Where air tubes cross over to the front of a robot's vertical stage, a fitter must get at them often, so that spot has a panel of its own. With x to the right and z up from the middle of the stage's lower end, and depths forward of its rear face, a fixed cover borders it below and to the right, along a line from (-96, 769) over (-4, 828) to (95, 945) and then up x = 95 to 1,250; that cover's front is 82 mm forward, folds back at x = -4 to a depth of 52 mm at x = -96, and its side then runs back to 2 mm. M4 posts end 80 mm forward at (33, 950) and (82, 1212), the stage can be stopped at 175 m/s², and 300 panels are needed a year.

Frequent removal asks for few screws, and a fast stage asks for little weight. In 2 mm aluminium the panel weighs about 0.43 kg, so even a stop at 175 m/s² pulls with only 75 N, and two M4 screws are enough. Both sit on the flat front, where a driver reaches them straight on.

The panel repeats the folds of the cover beside it, at x = -4 and x = -96, so the surfaces run on without a step. The folds also stiffen the left part, which has no screw.

Along the cover the edges stay back by 1 mm at the right and about 2 mm in height below, which leaves a gap of 1.3 mm across the slope on the front and 1.7 mm on the face beside it. That is enough for two bent parts with powder coating to go on in any order.

The top edge slopes from 1,250 mm at the right to 1,165 mm at the first fold and 1,094 mm at the left side. The sheet is laser-cut and bent twice.

The model, in OpenSCAD:

```openscad
// Top panel.

$fn = 96;

M4_CLEAR = 4.5;
SHEET = 2;
BEND_R = 2;
STAGE_W = 75;
STAGE_WALL = 9;
STAGE_LEG = (STAGE_W - STAGE_WALL) / 2;
COVER_Y = -82;
COVER_TOP = 1250;
COVER_STEP = 95;
CREASE_X = -4;
FACET_X = -96;
FACET_Y = -52;
SIDE_Y = -2;
PANEL_POSTS = [[82, 1212]];
PANEL_STUDS = [[STAGE_LEG, 950]];
eps = 0.01;

// The facet slants back from the crease, the side runs straight back from the facet
FACET_W = norm([CREASE_X - FACET_X, FACET_Y - COVER_Y]);
SIDE_W = SIDE_Y - FACET_Y;
FACET_ANGLE = atan2(FACET_Y - COVER_Y, CREASE_X - FACET_X);
SIDE_ANGLE = 90 - FACET_ANGLE;
FACET_SETBACK = (BEND_R + SHEET) * tan(FACET_ANGLE / 2);
SIDE_SETBACK = (BEND_R + SHEET) * tan(SIDE_ANGLE / 2);

// Lower and upper edges as [x, z], with x measured from the crease at the right of each panel;
// the front is measured from the crease at its left
FRONT_W = COVER_STEP - 1 - CREASE_X;
FRONT_LOW = [[0, 830], [FRONT_W, 946]];
FRONT_HIGH = [[0, 1165], [FRONT_W, COVER_TOP]];
FACET_LOW = [[-FACET_W, 771], [0, 830]];
FACET_HIGH = [[-FACET_W, 1094], [0, 1165]];
SIDE_LOW = [[-SIDE_W, 771], [0, 771]];
SIDE_HIGH = [[-SIDE_W, 1094], [0, 1094]];

// Flat panel from x0 to x1, its outer face on y = 0
module flat(low, high, x0, x1) {
    translate([0, SHEET, 0])
        rotate([90, 0, 0])
            linear_extrude(SHEET)
                polygon([
                    [x0, lookup(x0, low)],
                    [x1, lookup(x1, low)],
                    [x1, lookup(x1, high)],
                    [x0, lookup(x0, high)]
                ]);
}

// Bend that leaves the origin towards -x and turns to +y, running a little into both panels
module bend(angle, z0, z1) {
    steps = ceil($fn * angle / 360) + 4;
    function arc(r, a) = [-r * sin(a), BEND_R + SHEET - r * cos(a)];
    onward = eps * [-cos(angle), sin(angle)];
    translate([0, 0, z0])
        linear_extrude(z1 - z0)
            polygon(concat(
                [[eps, 0]],
                [for (i = [0:steps]) arc(BEND_R + SHEET, angle * i / steps)],
                [arc(BEND_R + SHEET, angle) + onward, arc(BEND_R, angle) + onward],
                [for (i = [steps:-1:0]) arc(BEND_R, angle * i / steps)],
                [[eps, SHEET]]
            ));
}

module folded() {
    translate([CREASE_X, COVER_Y, 0]) {
        flat(FRONT_LOW, FRONT_HIGH, FACET_SETBACK, FRONT_W);
        translate([FACET_SETBACK, 0, 0])
            bend(FACET_ANGLE, lookup(FACET_SETBACK, FRONT_LOW), lookup(-FACET_SETBACK, FACET_HIGH));

        rotate([0, 0, -FACET_ANGLE]) {
            flat(FACET_LOW, FACET_HIGH, -FACET_W + SIDE_SETBACK, -FACET_SETBACK);
            translate([-FACET_W + SIDE_SETBACK, 0, 0])
                bend(SIDE_ANGLE, lookup(-FACET_W + SIDE_SETBACK, FACET_LOW), lookup(0, SIDE_HIGH));
        }
    }
    translate([FACET_X, FACET_Y, 0])
        rotate([0, 0, -90])
            flat(SIDE_LOW, SIDE_HIGH, -SIDE_W, -SIDE_SETBACK);
}

module drill(places, d, depth) {
    for (p = places)
        translate([p[0], COVER_Y - eps, p[1]])
            rotate([-90, 0, 0])
                cylinder(d = d, h = depth + 2 * eps);
}

difference() {
    folded();
    drill(concat(PANEL_POSTS, PANEL_STUDS), M4_CLEAR, SHEET);
}
```
